Please design the small gear that drives one side of a robot's lift, at a ratio of 5 to 1.

Its mate is a moulded acetal gear with 60 teeth, 24 diametral pitch (module 1.058), a 20 degree pressure angle and a profile shift of −0.3. The centre distance is 38.1 mm. Measured from the tower wall, the mate's teeth run from 7.35 to 20.05 mm. A bearing fills the first 6.35 mm on the pinion's shaft, and the opposite wall is at 35.6 mm.

The shaft is 3.18 mm square and is pushed through by hand. It delivers 1.67 N m when the motor stalls and 100 rpm when free. A full stroke is only 1.3 turns, back and forth, run dry. Two per robot, 2,000 a year.

The ratio gives 12 teeth. With so few, standard teeth would be undercut at the root; at 20 degrees, 12 teeth need a shift of (17 − 12) / 17 = 0.29. A shift of +0.3 cures that and cancels the mate's −0.3, so the centre distance stays 38.1 mm.

At stall the tooth force is 1.67 / 0.00635 = 263 N. Over the 12 mm where the teeth overlap that is about 63 MPa at the root, easy for sintered steel. A stroke turns the gear by only 1.3 / 5 = 0.26 of a turn, so each of its working teeth meshes once, and a pinion tooth once or twice. That hardly sets them apart; it is the root stress that asks for steel here, as acetal yields at about 65 MPa. A round root between the teeth eases the stress.

A 3.3 mm square bore takes the drive without a key. About 3 mm of steel remain between its corners and the tooth roots.

The outline is the same from end to end, so it is pressed in one level round a square rod and sintered, with no tooth cutting. Both bore mouths have a 0.4 mm lead-in for the shaft.

CAD program (CadQuery, mm):

```python
"""Lift pinion. z = 0 is its end at the bearing, 6.65 mm from the tower wall, and z runs toward the opposite wall."""

import math
import cadquery as cq

SQUARE_BORE = 3.3
LEAD_IN, PUNCH_LAND = 0.4, 0.15  # at the mouths of bores; in sintered pieces it ends in a land
LIFT_MODULE, LIFT_TEETH, LIFT_SHIFT, LIFT_BACKLASH = 25.4 / 24, (12, 60), 0.3, 0.1
GEAR_W = 12.7
ROOT_ROUND = 0.4  # the lift's teeth stand on round roots of this height


def square_mouth(bore, land=0):
    """The lead-in of a square bore that runs upward from z = 0."""
    side = bore + 2 * (land + LEAD_IN)
    return cq.Workplane("XY").rect(side, side).extrude(LEAD_IN, taper=45)


def gear_outline(module, teeth, shift, backlash, root_round):
    """Involute teeth of 20 degrees, the first on the x axis. One arc of the height root_round joins neighbouring flanks."""
    pressure = math.radians(20)
    pitch_r = module * teeth / 2
    base, tip, root = pitch_r * math.cos(pressure), pitch_r + module * (1 + shift), pitch_r - module * (1.25 - shift)
    involute = lambda a: math.tan(a) - a
    half = (module * (math.pi / 2 + 2 * shift * math.tan(pressure)) - backlash) / (2 * pitch_r) + involute(pressure)
    low = root + root_round
    start = max(base, low)
    flank = [(r, half - involute(math.acos(base / r))) for r in (start + (tip - start) * f for f in (0, 0.4, 1))]
    foot = flank[0][1]
    at = lambda r, a: (r * math.cos(a), r * math.sin(a))

    outline = cq.Workplane("XY").moveTo(*at(low, -foot))
    for k in range(teeth):
        mid = 2 * math.pi * k / teeth
        rising = [at(r, mid - a) for r, a in flank]
        falling = [at(r, mid + a) for r, a in reversed(flank)]
        if low < base:
            outline = outline.lineTo(*rising[0])
        outline = outline.threePointArc(*rising[1:]).lineTo(*falling[0]).threePointArc(*falling[1:])
        if low < base:
            outline = outline.lineTo(*at(low, mid + foot))
        outline = outline.threePointArc(
            at(root, mid + math.pi / teeth), at(low, mid + 2 * math.pi / teeth - foot)
        )
    return outline.close()


def lift_pinion_outline():
    return gear_outline(LIFT_MODULE, LIFT_TEETH[0], LIFT_SHIFT, LIFT_BACKLASH, ROOT_ROUND)


mouth = square_mouth(SQUARE_BORE, PUNCH_LAND)

result = (
    lift_pinion_outline()
    .extrude(GEAR_W)
    .cut(cq.Workplane("XY").rect(SQUARE_BORE, SQUARE_BORE).extrude(GEAR_W))
    .cut(mouth)
    .cut(mouth.rotate((0, 0, 0), (1, 0, 0), 180).translate((0, 0, GEAR_W)))
)
```
